A turntable on an outdoor robot needs its bearing covered and a place for its rubber V-ring. Heights are from the top of the fixed base. The bearing's steel outer ring, 120 mm in diameter, stands 13 mm above the base and doesn't turn. The turntable's flat underside is at 23 mm and rotates at up to 30 degrees a second. The V-ring is stretched over a 123 mm cylinder. It must rest on a ledge 8 mm below the turntable, so that its lip touches. The base is 140 mm wide. Rain and dust come from all sides, and the metal can reach 60 °C. Forty a year.

Pressing the skirt on the bearing's ring centres the seal on the axis and needs no screws. It is turned from 6061 tube in one part and anodised black.

The bore is 119.9 mm, 0.1 mm under the ring. Aluminium grows more than steel: from 20 to 60 °C the fit loses nearly 0.06 mm, so about 0.04 mm of grip remains. Hoop stress from the press is near 58 MPa.

The lower 15 mm is 129.9 mm across, a 5 mm wall. Its upper face is the ledge for the V-ring, 8 mm under the turntable. Above it the 123 mm seat is 6 mm high and ends 2 mm short of the turntable, so metal never rubs. A small chamfer at the foot of the bore starts the press.

The part in FreeCAD (millimetres):

```python
"""Pan skirt."""

import FreeCAD as App
import Part
from FreeCAD import Vector

PAN_BASE = (172, 140, 47)
SLEW_OD = 120
SEAL_SEAT, SKIRT_PRESS = 123, 0.1  # the V-ring is stretched over the skirt
TURNTABLE_Z = 70


def section(*corners):
    """Half section (radius, z) of a round piece, to revolve about Z."""
    points = [Vector(x, 0, z) for x, z in corners]
    return Part.Face(Part.makePolygon(points + points[:1]))


r, top = (SLEW_OD - SKIRT_PRESS) / 2, TURNTABLE_Z - 2 - PAN_BASE[2]
skirt = section((r + 0.5, 0), (r + 5, 0), (r + 5, top - 6), (SEAL_SEAT / 2, top - 6), (SEAL_SEAT / 2, top), (r, top), (r, 0.5)).revolve(Vector(0, 0, 0), Vector(0, 0, 1), 360)

result = skirt
Part.show(result)
```
